900 hollow shafts a year for the wrist motors of a robot, at 3,030 rpm and up to 1.1 N·m. Datum: the face to which the gear's wave generator is screwed; plus is toward the brake.

- Wave generator: pilot bore 21 mm, free from -4 to 0, four M2.5 on 25.5. Run-out at most 0.02 mm.
- Grease seal for a 30 mm shaft at +1.5 to +5.5, slid on from the gear's end.
- Fixed bearing 30 × 37 × 4 at +7.5, also slid on from there. It takes thrust both ways.
- Magnet rotor, 26 mm bore, at +18 to +34, bonded.
- Floating bearing 20 × 27 × 4 at +38.
- Brake disc at +47.5 to +55.5, bore 19.54 with two flats 18.04 apart; it must slide. Brake torque 0.6 N·m.
- Encoder ring, 17.5 mm bore, at +61 to +66, needs a stop.
- A 15 mm cable tube passes through and turns separately.

The cable tube sets the inside at 15.6 mm, which leaves 0.3 all round. The wall is then under 1 mm at the encoder's end, and bearing seats, a seal's land and small threads are needed too. That calls for steel: 31CrMoV9, a nitriding steel, turned from quenched and tempered bar, with its seats ground.

Diameters fall from a 32 mm collar toward both ends, so everything slides on in order. The front bearing sits between this collar and a snap ring, whose groove is just ahead of it. The seal's land is 0.1 mm smaller than the bearing's seat, so the bearing passes it freely, and a cone leads the lip on. The lip runs on the land at 4.7 m/s, which calls for 55 HRC, and plain C45 bar has under 30. Induction hardening would go too deep, as the M2.5 threads come within 0.95 mm of the land and 0.45 mm of its cone. Hence the nitriding steel: land and cone are nitrided 0.3 mm deep after threading, and grinding must leave at least 55 HRC on the land. All else is masked, so that the threads and the thin wall at the encoder's end stay tough.

A 20.99 mm nose centres the wave generator. The rotor stops on the collar. Two milled flats drive the brake disc; at 0.6 N·m the shear there is about 1 MPa. A step to 17.46 mm stops the encoder ring.

The part in FreeCAD (millimetres):

```python
"""Small motor shaft. z runs toward the brake; the datum, the wave generator's face, lies at z = -34.

Steel 31CrMoV9. The seal's land and its cone are nitrided 0.3 deep after threading, all else masked; the land keeps at least 55 HRC after grinding.
"""

import math
import FreeCAD as App
import Part
from FreeCAD import Vector

SLIP = 0.04
REGISTER = 0.01  # play of the ground pilot that centres the wave generator (H6/h5)
PRESS = 0.01
BOND = 0.1
LEAD = 0.5  # lead-in chamfer
PITCH = {2.5: 0.45, 3: 0.5, 4: 0.7, 5: 0.8, 6: 1, 8: 1.25, 10: 1.5, 16: 2}
PILOT = 2
SPRING_GAP = 1  # fitted height of the wave spring
RETAINER = 2.5
SHAFT_SEAL = 4
CLIP = 1
CLIP_GROOVE = 0.5
LAND_RELIEF = 0.1
RING_WIDTH = 5
READER = 3.5
READER_GAP = 0.5

z_gear, gear_length = -53, 26
hub_pcd, hub_screw = 25.5, (2.5, 12)
nose_d, shaft_bore = 21, 15.6
front_bore, front_width = 30, 4  # bearing 6706
rear_bore, rear_width = 20, 4  # bearing 6704
rotor_bore, stack, end_turns, end_plate = 26, 16, 4, 4
legs = 25  # height of the brake plate's four legs

# levels along the axis
z_back = z_gear + gear_length
z_front = z_back - PILOT + RETAINER
z_seal = z_front - 2 - SHAFT_SEAL
z_ring = z_back + front_width + 2
z_stack = z_ring + 1 + end_turns
z_end = z_stack + stack + end_turns + 1 + PILOT
z_brake = z_end + end_plate
z_rear = z_brake - 2 - SPRING_GAP - rear_width
z_plate = z_brake + legs
z_tail = z_plate - READER - READER_GAP
z_nose = z_seal - 1.5
tail_d, flats, tip_d = rear_bore - 0.5, rear_bore - 2, rear_bore - 2.5


def chamfered(corners):
    """A half section (r, z); a third number chamfers that corner."""
    points = []
    for k, (r, z, *size) in enumerate(corners):
        if not size:
            points.append((r, z))
            continue
        for other in (corners[k - 1], corners[(k + 1) % len(corners)]):
            share = size[0] / math.dist((r, z), other[:2])
            points.append((r + (other[0] - r) * share, z + (other[1] - z) * share))
    return points


def turned(corners):
    points = [Vector(r, 0, z) for r, z in chamfered(corners)]
    face = Part.Face(Part.makePolygon(points + points[:1]))
    return face.revolve(Vector(0, 0, 0), Vector(0, 0, 1), 360)


def ring_section(inner, outer, low, high):
    return [(inner, low), (outer, low), (outer, high), (inner, high)]


# what is ground: the wave generator's pilot, the seal's land, and the front and rear bearing's seats
z_groove = z_front - CLIP / 2
nose = (nose_d - REGISTER) / 2
land = (front_bore - LAND_RELIEF) / 2
front = (front_bore + PRESS) / 2
rear = (rear_bore + PRESS) / 2
z_collar, z_seat = z_front + front_width, z_rear + rear_width + 1

collar, shoulder = front_bore / 2 + 1, rear_bore / 2 + 1
magnet, tip = (rotor_bore - BOND) / 2, (tip_d - SLIP) / 2
z_magnet, z_tip = z_stack + stack, z_tail - RING_WIDTH

shaft = turned([
    (shaft_bore / 2, z_nose - 3.5), (nose, z_nose - 3.5, LEAD), (nose, z_nose),
    (land - 0.5, z_nose), (land, z_nose + 1.4), (land, z_groove),
    (front, z_groove), (front, z_collar), (collar, z_collar), (collar, z_stack),
    (magnet, z_stack), (magnet, z_magnet, LEAD), (shoulder, z_magnet), (shoulder, z_rear),
    (rear, z_rear), (rear, z_seat - 1), (tail_d / 2, z_seat), (tail_d / 2, z_tip, 0.3),
    (tip, z_tip), (tip, z_tail, 0.3), (shaft_bore / 2, z_tail)])

clip_groove = turned(ring_section(front_bore / 2 - CLIP_GROOVE, front_bore / 2 + 1, z_front - CLIP - 0.05, z_front))
shaft = shaft.cut(clip_groove)

# two flats drive the brake disc
for x in (flats / 2, -flats / 2 - 4):
    shaft = shaft.cut(Part.makeBox(4, tail_d, legs, Vector(x, -tail_d / 2, z_brake + 1)))

# tapped holes for the hub's screws, with the drill that goes ahead of the tap
d = hub_screw[0]
depth = 2 * d + 1.5
core, deep = d - PITCH[d], depth + 3 * PITCH[d]
cutter = turned([(0, -0.5), (d / 2, -0.5), (d / 2, depth), (core / 2, depth), (core / 2, deep), (0, deep + 0.3 * core)])
cutter.translate(Vector(hub_pcd / 2, 0, z_nose))
for k in range(4):
    shaft = shaft.cut(cutter.rotated(Vector(0, 0, 0), Vector(0, 0, 1), 45 + 90 * k))

result = shaft
Part.show(result)
```
